A lifting unit stands on pins that project from its 12 mm steel side plates into bushed support blocks. The plate is bored 25 H7, with a recess 30 across and 1.5 deep in its back. From the plate's front face, the block begins at 2 mm and is 20 thick; its dry bush has a 20 mm bore and bears from 0.5 to 12. Allow 2 mm beyond the block for shims. Behind the plate a lever sweeps across the pin, at its nearest 1.5 mm from the plate's back. The pin takes 2.7 kN across its axis in a hard stop, and the block rocks on it slowly. The pin must not work its way out in either direction. The plant is indoors and needs 600 pins a year.

The pin is a short cantilever, so its hold in the plate is the weak point, not its shaft. At 20 mm the journal bends with about 2.7 kN x 6 mm = 16 N m, or 21 MPa. The edge of the seat, though, sees about 90 MPa by my estimate. I press it in at 25.055: even at the loosest, 0.027 of interference gives 0.027/25 x 210,000/2 = 113 MPa, so the seat stays closed.

A 29 x 2 head lies in the recess behind, standing 0.5 out of it and 1 clear of the lever, and a circlip groove sits 24.5 from the plate, past block and shims. Between them the pin can't walk either way.

It is turned from 42CrMo4, with the journal hardened and ground to 19.97 for the dry bush, then blackened. The step from 25 to 20 lies flush with the plate's face, and the seat has a 0.5 lead-in for pressing.

The model, in FreeCAD:

```python
"""Pivot pin."""

import FreeCAD as App
import Part
from FreeCAD import Vector

BUSH_WALL, END_PLAY = 1.5, 0.5
LINK_GAP = BUSH_WALL + END_PLAY  # from the plate's front face to the block
HINGE_SHIM = 2  # room for shims between the block and the circlip
PIN_D = 20
ROD_SEAT = 25
ROD_PRESS = 0.055
ROD_HEAD = (29, 2)
BASE_HEAD_SEAT = (30, 1.5)  # diameter and depth of the recess in the plate's back
CHEEK_T = 12
PIVOT_T = 20
LEAD_IN = 0.5


def turned(*profile):
    """A solid of revolution about z from corners (diameter, z)."""
    points = [Vector(d / 2, 0, z) for d, z in profile]
    face = Part.Face(Part.makePolygon(points + points[:1]))
    return face.revolve(Vector(0, 0, 0), Vector(0, 0, 1), 360)


RUNNING = -0.03
GROOVE = {20: (19, 1.3), 25: (23.9, 1.3), 30: (28.6, 1.6)}  # DIN 471
PIN_TIP = 3
PIVOT_JOURNAL_L = LINK_GAP + PIVOT_T + HINGE_SHIM + END_PLAY
CHEEK_ROOT = (ROD_SEAT + ROD_PRESS, CHEEK_T - BASE_HEAD_SEAT[1], *ROD_HEAD)


def grooved_end(size, z, fit=RUNNING):
    """Profile of a journal's end, from the near side of its circlip groove at z."""
    d, (groove, width) = size + fit, GROOVE[size]
    return [
        (d, z),
        (groove, z),
        (groove, z + width),
        (d, z + width),
        (d, z + width + PIN_TIP - 0.8),
        (d - 1.6, z + width + PIN_TIP),
        (0, z + width + PIN_TIP),
    ]


size = PIN_D
journal_l = PIVOT_JOURNAL_L
root = CHEEK_ROOT

seat, seat_l, head, thickness = root

result = turned(
    (0, -seat_l - thickness),
    (head, -seat_l - thickness),
    (head, -seat_l),
    (seat, -seat_l),
    (seat, -LEAD_IN),
    (seat - 2 * LEAD_IN, 0),
    (size + RUNNING, 0),
    *grooved_end(size, journal_l),
)
Part.show(result)
```
